Behind a waterjet's impeller the water still swirls. This part straightens it, carries the shaft's tail, and strains the cooling water. Datum: its fore end; x aft.

- Seat: 68.1 mm bore. A wear ring of 60.6 mm bore bears on the fore end, the housing's face at x 10.2.
- The housing's bore is 60.6 mm to x 22, then narrows to 36 mm at x 48. A notch at its top, 6 wide and 2 deep, stops rotation; torque up to 2.8 N m.
- Water: about 4.8 m/s aft with 4 m/s of swirl, anticlockwise seen from aft.
- The impeller's hub is 22 mm across. Its M8 nut, 15 mm over corners, reaches x 7.2.
- Shaft tail: 6 mm, x 11 to 21, in a bush 6 x 8 x 8 with a 12 x 1 flange.
- Cooling gallery: x 3, 3 mm wide and 1.5 mm deep, from 81 to 119 degrees to port of the top; later bores are 2.5 mm or more.
- Silt and salt. 150 a year.

Swirl of 4 m/s on 4.8 m/s meets the vanes at about 40 degrees. Five vanes bend to the axis: the side away from the swirl, where the water could break away, begins at 42 degrees, and the side it strikes at 21. They are about 4 mm thick at most, with 1.5 mm edges. Such shapes suit investment casting, here in A356 with an epoxy coat. Vanes and key stay as cast, with 0.4 mm of clearance to the housing.

The outer ring is 68 by 60.6 mm. Its outside and the bush's seat are turned in one chucking, so the shaft runs true to the bore. The hub continues the impeller's 22 mm and tapers to a tail. Inside, a 17 mm recess clears the nut, and a 3 mm hole through the tail flushes the bush.

A key on the ring takes the torque: 2.8 N m at 32 mm is 87 N. Five 1.2 mm holes feed the gallery; what passes them also passes the gallery's 1.5 mm depth and every later bore. Holes of 1.5 mm would be as wide as the gallery is deep, so a grain that just passes could stick in it. Five of 1.2 mm still have 5.7 mm2, against 4.9 mm2 in a 2.5 mm bore.

CAD program (build123d, mm):

```python
"""Stator. Its hub carries the shaft's journal, and runs true to its ring. Drawn in the jet's frame: X aft along the shaft, Y to starboard, Z up; the fore end, the brief's datum, lies at x = -24."""

from build123d import *

UP = (Align.CENTER, Align.CENTER, Align.MIN)
IMPELLER_D = 60
TIP_GAP = 0.3
HUB_D = 22
BORE_D, LINER_D, LINER_X, LINER_L = IMPELLER_D + 2 * TIP_GAP, 68, -54, 30
CAST_PLAY = 0.4
THROAT_D = 36
THROAT_X = 24
TAIL_X = -13.8
TAP_X = -21
STRAINER_D, STRAINER = 1.2, range(84, 117, 8)  # the cooling gallery is fed through holes finer than its depth and any bore after it, so many degrees to port of the top
TAIL_BORE = [(TAIL_X, BORE_D / 2), (-2, BORE_D / 2), (THROAT_X, THROAT_D / 2)]
STATOR_X = LINER_X + LINER_L
STATOR_KEY = 6
STATOR_KEY_L = 2
VANES, VANE_FROM, VANE_MID, VANE_TO, VANE_T, VANE_EDGE, VANE_TURN = 5, -23, -2, 12, 3.5, 1.5, 8
NUT_ROOM = 17
JOURNAL_X = -11
BUSH_D = 8
BUSH_SEAT = 10
FLUSH_D = 3
CONE_X = 24


def across(x, y=0, z=0):
    """A plane of the jet's frame that faces aft; its X and Y are the jet's Y and Z."""
    return Plane((x, y, z), x_dir=(0, 1, 0), z_dir=(1, 0, 0))


def turned(*outline):
    """A solid about the jet's axis, from corners (x, radius)."""
    with BuildPart() as solid:
        with BuildSketch():
            Polygon((outline[0][0], 0), *outline, (outline[-1][0], 0), align=None)
        revolve(axis=Axis.X)
    return solid.part


def vane_plane(k):
    return Plane.XY.rotated((360 * k / VANES, 0, 0)).offset(4)


def vane_face():
    """The side of a vane that faces away from the swirl: it bends round to the axis' direction."""
    return Edge.make_tangent_arc((VANE_MID, -VANE_EDGE / 2), (-1, 0), (VANE_FROM, VANE_TURN - VANE_EDGE / 2))


def stator_casting(stock=0):
    """Five vanes between a ring and the hub, with stock on the faces that are turned."""
    ring, fore, face = TAIL_X, STATOR_X - stock, vane_face()
    room = turned((STATOR_X, LINER_D / 2), (ring, LINER_D / 2), (ring, BORE_D / 2 - CAST_PLAY), *[(x, r - CAST_PLAY) for x, r in TAIL_BORE[1:]])
    with BuildPart() as casting:
        for k in range(VANES):
            with BuildSketch(vane_plane(k)):
                with BuildLine():
                    add(face)
                    back = ThreePointArc((VANE_FROM, VANE_TURN + VANE_EDGE / 2), (VANE_MID, VANE_T - VANE_EDGE / 2), (VANE_TO, VANE_EDGE / 2))
                    Line(face @ 1, back @ 0)
                    Polyline(face @ 0, (VANE_TO, -VANE_EDGE / 2), back @ 1)
                make_face()
            extrude(amount=BORE_D / 2 - 3)
        add(room, mode=Mode.INTERSECT)
        with BuildSketch():
            with Locations((fore, BORE_D / 2)):
                Rectangle(ring - fore, (LINER_D - BORE_D) / 2 + stock, align=Align.MIN)
            with BuildLine():  # hub and tail cone
                Polyline((CONE_X, 2.5), (CONE_X, 0), (fore, 0), (fore, HUB_D / 2), (-2, HUB_D / 2))
                TangentArc((-2, HUB_D / 2), (CONE_X, 2.5), tangent=(1, 0))
            make_face()
        revolve(axis=Axis.X)
        with Locations(across(ring, 0, (LINER_D + BORE_D) / 4)):  # the key that keeps it from turning
            Box(STATOR_KEY - 2 * CAST_PLAY, 3, STATOR_KEY_L - CAST_PLAY, align=UP)
    return casting.part


STATOR_TAPS = [Rot(angle, 0, 0) * Pos(TAP_X, 0, LINER_D / 2) for angle in STRAINER]

casting = stator_casting()
with BuildPart() as stator:
    add(casting)
    with Locations(across(STATOR_X)):  # room for the nut, and the hole that flushes the bush
        Cylinder(NUT_ROOM / 2, JOURNAL_X - STATOR_X, align=UP, mode=Mode.SUBTRACT)
        Cylinder(FLUSH_D / 2, CONE_X - STATOR_X, align=UP, mode=Mode.SUBTRACT)
    with Locations(across(JOURNAL_X)):  # seat of the bush, H7
        Cylinder(BUSH_D / 2, BUSH_SEAT, align=UP, mode=Mode.SUBTRACT)
    with Locations(*STATOR_TAPS):
        Hole(STRAINER_D / 2, 5)

result = stator.part
```
